Job: the moving half of a toy robot's elbow, which also ties forearm and fist together. Datum: the elbow pin's axis, with the forearm pointing down.

- Knuckle between the fork's cheeks: 8.4 mm wide, 7.65 mm in radius. Its lug, 6.4 mm wide and 10.2 mm in radius, swings 22.5° to each side; its flanks then stand vertical, 4.9 mm from the middle. The knuckle's screw well, 5.4 mm wide there, cuts into the lug's rear flank, which meets the fork when the arm is fully bent.
- Two O-rings of 1.2 mm cord lie in the knuckle on floors 3.45 mm from its middle, and need squeezing to about 1 mm.
- Pin: 2 × 14 mm, with a 2.15 mm knurl at one end; it mustn't show on the outer side.
- Forearm: a sleeve with 8.5 mm of room each side from 8 mm down. Two inner ribs, 1.4 mm wide, start 5.2 mm left and right of the axis.
- Fist: a 4 mm boss ending 26 mm down, for a 2 × 8 screw from above.
- Load: 16 N at 41 mm below the pin.
- 120,000 a year.

One screw should hold the whole forearm, so the fork has a long stem that reaches down the sleeve to the fist. A well in the stem, open between the cheeks, lets the screwdriver in from above. The screw's head rests on 1.6 mm of plastic.

- **Cheeks.** They are 8.94 mm apart at the pin, which squeezes each ring to 1.02 mm. Their tips flare as ramps, so the rings slide in.
- **Pin.** The bore is 1.97 mm and ends blind in the outer cheek; the knurl bites in the inner one.
- **Stop.** A notch in the cup under the cheeks takes the lug. The load, 16 × 41 = 660 N mm at 7.9 mm, is 84 N. Spread over 6.4 × 2.2 mm of flat contact, that is 6 MPa with the arm straight. With the arm bent, the knuckle's screw well leaves about 7.7 of those 14.1 mm²: 11 MPa, still well under the 40 MPa or so at which ABS yields.
- **Twist.** Two slots fit over the forearm's ribs, so a twisted fist can't unscrew itself.

It is moulded in coloured ABS, drawn along the stem, with one slide for the pin's bore.

The model, in CadQuery:

```python
"""Elbow fork. Two domed cheeks on a cup, whose stem reaches down to the fist."""

import math
import cadquery as cq

GAP = 0.15
DRAFT, LEAST_DRAFT = 1.0, 0.65
CLEAR_D = 2.2
WELL_D = 4.2
WELL_BOSS_D = 6.6
SEAT = 1.6
TIGHT_D = 1.97
ELBOW_RANGE = 45
ELBOW_W, ELBOW_R, KNUCKLE_W = 17, 7.8, 8.4
ELBOW_LUG_R, ELBOW_LUG_W, ELBOW_LUG_ANGLE = 10.2, 6.4, 12
FORK_CUP_D, FORK_CUP_END, FORK_SLOT, FORK_END, ELBOW_PIN_L = 14, -12.4, -6.8, -26, 14
FORK_KEY_X = 5.2
SLOPE = math.tan(math.radians(DRAFT))


def post(d, tip, root):
    """A boss or a cored hole: d across at its tip, with draft toward its root."""
    length = root - tip
    return cq.Workplane(obj=cq.Solid.makeCone(d / 2, d / 2 + SLOPE * length, length, cq.Vector(0, 0, tip), cq.Vector(0, 0, 1)))


def lead_in(d, mouth, inward, size=0.3):
    """The chamfer at the mouth of a bore."""
    start = cq.Vector(*mouth) - cq.Vector(*inward) * 0.1
    return cq.Workplane(obj=cq.Solid.makeCone(d / 2 + size + 0.1, d / 2 - 0.1, size + 0.2, start, cq.Vector(*inward)))


def rib(x, y, z, draft=DRAFT):
    """A rib or a pocket with draft: it has its size at the first limit of z, and grows toward the second."""
    tip, root = z
    grown = math.tan(math.radians(draft)) * abs(root - tip)
    plane = cq.Plane((sum(x) / 2, sum(y) / 2, root), (1, 0, 0), (0, 0, tip - root))
    return (
        cq.Workplane(plane)
        .rect(x[1] - x[0] + 2 * grown, y[1] - y[0] + 2 * grown)
        .extrude(abs(root - tip), taper=draft)
    )


def elbow_ball(grow=0):
    """The elbow's outside, a body of revolution about X."""
    a, r, n = ELBOW_W / 2 + grow, ELBOW_R + grow, 2.4
    turns = [math.radians(15 * k) for k in range(13)]
    reach = [(abs(math.cos(t)) ** n + abs(math.sin(t)) ** n) ** (-1 / n) for t in turns]
    points = [(a * s * math.cos(t), r * s * round(math.sin(t), 9)) for t, s in zip(turns, reach)]
    return (
        cq.Workplane("XZ")
        .spline(points, tangents=[(0, 1), (0, -1)])
        .close()
        .revolve(360, (0, 0, 0), (1, 0, 0))
    )


slot, notch = KNUCKLE_W / 2 + GAP, ELBOW_LUG_W / 2 + 0.3
swing = ELBOW_LUG_R * math.sin(math.radians((ELBOW_RANGE + ELBOW_LUG_ANGLE) / 2))

key = rib((FORK_KEY_X - 0.3, 9), (-0.92, 0.92), (-4, FORK_CUP_END - 1))
cup = post(FORK_CUP_D - 0.2, FORK_CUP_END, -2).cut(key).cut(key.mirror("YZ"))  # for the forearm's keys

knuckle_room = elbow_ball(0.1).intersect(
    cq.Workplane("XY").box(2 * (slot - 0.01), 20, 4).translate((0, 0, -8))
)

# the cheeks' tips are ramps for the rings
ramps = (
    cq.Workplane("XZ")
    .polyline([(-slot, 4), (slot, 4), (slot + 1.2, 8.5), (-slot - 1.2, 8.5)])
    .close()
    .extrude(10, both=True)
)

clearance = cq.Workplane("XY", origin=(0, 0, FORK_END)).circle(CLEAR_D / 2).extrude(-8 - FORK_END)
pin = cq.Workplane("YZ", origin=(-10, 0, 0)).circle(TIGHT_D / 2).extrude(10 + ELBOW_PIN_L / 2)

result = (
    cup.union(elbow_ball())
    .union(post(WELL_BOSS_D - 0.2, FORK_END, -10))
    .cut(rib((-slot, slot), (-12, 12), (FORK_SLOT, 10)))
    .cut(knuckle_room)
    .cut(rib((-notch, notch), (-swing, swing), (-ELBOW_LUG_R - 0.4, 0), draft=LEAST_DRAFT))
    .cut(ramps)
    .cut(post(WELL_D - 0.1, FORK_END + SEAT, -8))
    .cut(clearance)
    .cut(pin)  # blind in the outer cheek
    .cut(lead_in(TIGHT_D, (-ELBOW_W / 2, 0, 0), (1, 0, 0)))
)
```
